An open bookcase has a plain rail across the front under its top. A small trim strip should give that rail a finished lower edge.

- The rail is 80 mm high and lies flush with the front faces of the two posts beside it. Rail and posts together are 864 mm wide.
- The strip runs across all three, with its foot level with the rail's foot.
- Above it the bookcase's top projects 18 mm; the strip should stay well behind that edge.
- The ends must not project, because bookcases stand side by side.
- Touched by hands and dusters only; stained and lacquered with the rest.
- 1,500 a year.

There is no load to size this for, so it follows the look and the glue joint. It is an ash strip, planed to one section all along and sawn to 864 mm, flush with the posts' outer faces.

It stands 8 mm proud, less than half the top's projection, and is 16 mm high, a fifth of the rail. All four long edges are rounded to 2 mm: sharp ones would wear through the lacquer, and with all four alike the strip can be glued either way round.

That leaves a flat glue face 12 mm high, long grain to long grain along the rail. Over the posts the grain crosses, but only for 45 mm at each end.

The part in OpenSCAD (millimetres):

```openscad
// Bead.

$fn = 96;

WIDTH = 864;
EASE = 2;
BEAD_T = 8;
BEAD_H = 16;

eps = 0.01;

// Cross-section, thickness along x and height along y, with eased corners.
module profile() {
    offset(r = EASE)
        translate([EASE, EASE])
            square([BEAD_T - 2 * EASE, BEAD_H - 2 * EASE]);
}

// Stand the section up in the YZ plane and run it along X.
translate([-WIDTH / 2, 0, 0])
    rotate([90, 0, 90])
        linear_extrude(height = WIDTH)
            profile();
```
